This piece is the base and guideway of a small linear module with 110 mm of stroke; its slider, stops and end hardware take another 88 mm of length, and 3,000 are needed a year. Measured from the seating face and the centre plane, 4 mm balls run at 12.75 and 19.25 mm height, 19.75 mm out on each side, the upper rows bearing down and the lower rows up, both at 45 degrees, with a 0.6 mm wire outside each row at 22.1 mm; the slider is 39 mm wide and reaches down to 8.5 mm, and a rubber seal at each of its ends wipes the channel's walls and the raceways with its lips. Four M5 cap screws with 1 mm washers hold it to a flat plate on 100 x 30 mm, M3 screws hold a housing on each end at 26 mm out and 4.5 and 17.5 mm height, a sensor strip fits either flank by two M3 screws 100 mm apart at 14.5 mm height, and the payload presses with 300 N down or sideways.

The balls need hard tracks and the base needs toughness, so I use C45 with only the raceways induction hardened. A drawn U-section is milled, hardened and then ground on the raceways, seating strips and ends, since hardening moves it.

At 200 mm it just exceeds the 198 mm needed. The channel is 40 mm wide, 0.5 mm clear of the slider each side, between 10 mm walls. Each raceway is a plain R2.12 arc, 0.53 of the ball's diameter, with its centre offset so that the ball bears at 45 degrees. The rows bear on a ridge about 2.5 mm wide between them. A 1.2 mm slot behind each row clears the wire and leaves 7.3 mm of wall.

The floor is 6 mm thick over the seating strips and 5.5 mm between them. Counterbores 4 mm deep put the screw heads, on their washers, at 8 mm, 0.5 mm under the slider. Two strips standing 0.5 mm proud limit the ground seating area, and the mounting screws pass through them. The raceways widen over their last 1.5 mm to lead the balls in.

The part in build123d (millimetres):

```python
"""Rail."""

from functools import cache
from math import radians, sqrt, tan
from build123d import *

PITCH = {2.5: 0.45, 3: 0.5, 4: 0.7, 5: 0.8}
TAP_DRILL = {2.5: 2.05, 3: 2.5, 4: 3.3, 5: 4.2}
CLEAR = {2.5: 2.9, 3: 3.4, 4: 4.5, 5: 5.5}
BREAK = 0.2
CONFORMITY, TRACK_GAP = 0.53, 0.002  # radius of each arc over the ball's diameter, and the gap at the contacts
RAIL_L, RAIL_W, RAIL_H = 200, 60, 23
CHANNEL_W, FLOOR_H, FLOOR_R = 40, 6, 1
STRIP_IN, STRIP_OUT, RELIEF = 10, 22.5, 0.5
RAIL_CHAMFER, RAIL_TOP_CHAMFER = 1.2, 0.5
MOUNT_PITCH, MOUNT_ROWS = 100, 30
MOUNT_BORE_D, MOUNT_BORE_H = 9.5, 4  # the slider clears ISO 4762 M5 heads on ISO 7092 washers
END_SCREW_Y, END_SCREW_Z = 26, (4.5, 17.5)
END_THREAD = 8
MOUTH_L, MOUTH_W = 1, 0.5  # the channel's lead-in for the seals' lips
GUIDE_BALL_D, RACE_Y, RACE_Z, ROW_PITCH = 4, 19.75, 16, 6.5
RUN_OUT = [(0, 0.2), (1.5, 0)]  # the raceways, from each end: how far in, and how much is added to their radius
WIRE_SLOT_W, WIRE_SLOT_Y = 1.2, 22.7
ROW_Z = (RACE_Z - ROW_PITCH / 2, RACE_Z + ROW_PITCH / 2)
RACE_R = CONFORMITY * GUIDE_BALL_D
SENSOR_Z = 14.5
SENSOR_THREAD = 4.3
SIDES = (1, -1)
MOUNT_X = [RAIL_L / 2 + side * MOUNT_PITCH / 2 for side in (-1, 1)]
MOUNTS = [(x, side * MOUNT_ROWS / 2) for x in MOUNT_X for side in SIDES]
END_SCREWS = [(side * END_SCREW_Y, z) for z in END_SCREW_Z for side in SIDES]


def facing(point, way):
    """A place on a face; its z axis is the face's outward normal."""
    return Location(Plane(origin=point, z_dir=way))


def on_end(x, way, points):
    """Places (y, z) on a face across the rail that looks along +x or -x."""
    return [facing((x, y, z), (way, 0, 0)) for y, z in points]


def drill_depth(size, thread):
    """A tap hole runs two pitches past its thread."""
    return thread + 2 * PITCH[size]


@cache
def blind_hole(d, depth, thread_d=0, thread=0):
    """The room of a drilled hole below z = 0, with its point and its thread."""
    mouth = [(thread_d / 2, 0), (thread_d / 2, -thread), (d / 2, -thread)] if thread else [(d / 2, 0)]
    with BuildPart() as hole:
        with BuildSketch(Plane.XZ):
            Polygon((0, 0), *mouth, (d / 2, -depth), (0, -depth - d / 2 * tan(radians(20))), align=None)
        revolve(axis=Axis.Z)
    return hole.part


def tapped(size, thread):
    return blind_hole(TAP_DRILL[size], drill_depth(size, thread), size, thread)


def arch(ball_d):
    """Radius of a track's arcs, and how far their centres lie off the ball's, each way."""
    radius = CONFORMITY * ball_d
    return radius, (radius - ball_d / 2 - TRACK_GAP) / sqrt(2)


def race_centres(way):
    """Centres (y, z) of the rail's raceways (way 1) or the slider's (-1). The balls bear on the ridge between the rail's two."""
    offset = way * arch(GUIDE_BALL_D)[1]
    return [(side * (RACE_Y - offset), RACE_Z + up * (ROW_PITCH / 2 + offset)) for side in SIDES for up in SIDES]


def race_profile(start, end, easing):
    """A raceway's radius along x, eased at both ends."""
    return [(start + x, RACE_R + more) for x, more in easing] + [(end - x, RACE_R + more) for x, more in reversed(easing)]


def raceway(start, end, easing):
    """The room of one raceway, about the x axis."""
    with BuildPart() as room:
        with BuildSketch():
            Polygon((start, 0), *race_profile(start, end, easing), (end, 0), align=None)
        revolve(axis=Axis.X)
    return room.part


def sensor_hole_places():
    """The sensor rail goes on either flank."""
    return [facing((x, side * RAIL_W / 2, SENSOR_Z), (0, side, 0)) for x in MOUNT_X for side in SIDES]


with BuildPart() as rail:
    with BuildSketch(Plane.YZ) as section:
        with Locations((0, RELIEF)):
            Rectangle(RAIL_W, RAIL_H - RELIEF, align=(Align.CENTER, Align.MIN))
        chamfer(section.vertices().group_by(Axis.Y)[0], RAIL_CHAMFER)
        with Locations(*[(side * (STRIP_IN + STRIP_OUT) / 2, RELIEF / 2) for side in SIDES]):
            Rectangle(STRIP_OUT - STRIP_IN, RELIEF)
        with Locations((0, FLOOR_H)):
            RectangleRounded(CHANNEL_W, RAIL_H, FLOOR_R, align=(Align.CENTER, Align.MIN), mode=Mode.SUBTRACT)
        chamfer(section.vertices().group_by(Axis.Y)[-1], RAIL_TOP_CHAMFER)
        with Locations(*[(0, z) for z in ROW_Z]):
            Rectangle(2 * WIRE_SLOT_Y, WIRE_SLOT_W, mode=Mode.SUBTRACT)
    extrude(amount=RAIL_L)
    room = raceway(0, RAIL_L, RUN_OUT)
    with Locations(*[(0, y, z) for y, z in race_centres(1)]):
        add(room, mode=Mode.SUBTRACT)
    with BuildSketch(Plane.XY.offset(FLOOR_H + FLOOR_R)):
        for x, way in ((0, 1), (RAIL_L, -1)):
            wall = [(x, CHANNEL_W / 2 + MOUTH_W), (x + way * MOUTH_L, CHANNEL_W / 2)]
            Polygon(*wall, *[(u, -v) for u, v in reversed(wall)], align=None)
    extrude(amount=RAIL_H, dir=(0, 0, 1), mode=Mode.SUBTRACT)
    with Locations(*[facing((x, y, 0), (0, 0, -1)) for x, y in MOUNTS]):
        CounterSinkHole(CLEAR[5] / 2, CLEAR[5] / 2 + BREAK, FLOOR_H, 90)
    with Locations(*[(x, y, FLOOR_H + FLOOR_R) for x, y in MOUNTS]):
        Hole(MOUNT_BORE_D / 2, MOUNT_BORE_H + FLOOR_R)
    for x, way in ((0, -1), (RAIL_L, 1)):
        with Locations(*on_end(x, way, END_SCREWS)):
            add(tapped(3, END_THREAD), mode=Mode.SUBTRACT)
    with Locations(*sensor_hole_places()):
        add(tapped(3, SENSOR_THREAD), mode=Mode.SUBTRACT)

result = rail.part
```
